The wrist's cables arrive in a link carrier that loops above the telescopic boom and ends in a connector. Hold that connector behind the wrist.

Measure from the wrist's pitch axis, back along the boom. The wrist's motor housing has a flat top that ends at 163 mm, with four M3 threads at 141 and 156 mm, 18 mm either side of the centre line. The connector is 110 mm long and 20 mm wide, starts at 170 mm and has M3 threads in its underside at 190 and 260 mm. The motor's 3 mm lead comes up through a 10 mm hole in the housing at 148 mm. With the boom drawn in, a cable anchor passes 15 mm below the level of the flat top. Allow 20 N at the connector's far end for a snagged loop. Outdoors. 60 a year.

Everything lies in one plane, so a flat plate will do: 3 mm 6061, laser-cut, tumbled and anodised, with no bends.

It is 44 mm wide over the housing, to take the four screws, and narrows to 24 mm under the connector, a little wider than the connector itself. It runs to 282 mm and supports the connector over its whole length.

The plate overhangs the housing by 119 mm. A 20 N pull at 280 mm bends it most at the screw hole at 190 mm: 20 x 90 / 31 mm³ = 58 MPa, which 6061-T6 stands easily. It springs a couple of millimetres, which does no harm to a cable.

The connector's screws come from below. Their low heads hang less than 2 mm under the plate, so the anchor still passes. An 8 mm hole at 148 mm takes a grommet for the motor's lead. Its lower lip must be less than 10 mm across, to drop into the housing's hole and let the plate lie flat.

The model, in build123d:

```python
"""Carrier bracket."""

import math
from build123d import *

CARRIER_SCREWS, PLUG_SCREWS, HOOD_HOLE_X = [(x, z) for x in (141, 156) for z in (-18, 18)], [(190, 0), (260, 0)], 148
CLEARANCE = {2: 2.4, 3: 3.4, 4: 4.5, 5: 5.5, 6: 6.6, 8: 9, 16: 17}
AXES = {"X": Vector(1, 0, 0), "Y": Vector(0, 1, 0), "Z": Vector(0, 0, 1)}
CUT = Mode.SUBTRACT
CENTRE = [(0, 0)]
DOWN = (Align.CENTER, Align.CENTER, Align.MAX)


def direction(way):
    return AXES[way[1]] * (1 if way[0] == "+" else -1)


def spots(way, level, points=CENTRE):
    """Places on a face that looks along way; points are in the two other axes."""
    k = "XYZ".index(way[1])
    return [Plane((*p[:k], level, *p[k:2]), x_dir=AXES["Y" if k == 0 else "X"], z_dir=direction(way)).location for p in points]


def work_plane(axis, level):
    return {"X": Plane.YZ.offset(level), "Y": Plane.XZ.offset(-level), "Z": Plane.XY.offset(level)}[axis]


def outline(corners, plane=Plane.XY, bevel=False):
    """A sketch through corners (x, y) or (x, y, radius); with bevel the third number is a chamfer."""
    points, runs = [Vector(*c[:2]) for c in corners], []
    for k, corner in enumerate(corners):
        here, size = points[k], corner[2] if len(corner) > 2 else 0
        back, on = (points[k - 1] - here).normalized(), (points[(k + 1) % len(points)] - here).normalized()
        half = math.radians(back.get_angle(on)) / 2
        leg = size if bevel or not size else size / math.tan(half)
        crown = here + (back + on).normalized() * (size / math.sin(half) - size) if size and not bevel else None
        runs.append((here + back * leg, crown, here + on * leg))
    with BuildSketch(plane) as sketch:
        with BuildLine():
            for k, (start, crown, end) in enumerate(runs):
                if (runs[k - 1][2] - start).length > 1e-6:
                    Line(runs[k - 1][2], start)
                if crown is not None:
                    ThreePointArc(start, crown, end)
                elif (end - start).length > 1e-6:
                    Line(start, end)
        make_face()
    return sketch.sketch


def pad(corners, lo, hi, axis="Z", mode=Mode.ADD):
    extrude(outline(corners, work_plane(axis, lo)), amount=hi - lo, dir=AXES[axis], mode=mode)


def drilled(places, d, depth, lead_in=0):
    with Locations(*places):
        Cylinder(d / 2, depth, align=DOWN, mode=CUT)
        if lead_in:
            Cone(d / 2, d / 2 + lead_in, lead_in, align=DOWN, mode=CUT)


def cleared(places, m, depth):
    drilled(places, CLEARANCE[m], depth)


with BuildPart() as p:
    pad([(135, -22, 3), (165, -22, 6), (180, -12, 6), (282, -12, 3), (282, 12, 3), (180, 12, 6), (165, 22, 6), (135, 22, 3)], 0, 3, "Y")
    cleared(spots("+Y", 3, CARRIER_SCREWS + PLUG_SCREWS), 3, 3)
    drilled(spots("+Y", 3, [(HOOD_HOLE_X, 0)]), 8, 3)  # grommet of the motor's lead

result = p.part
```
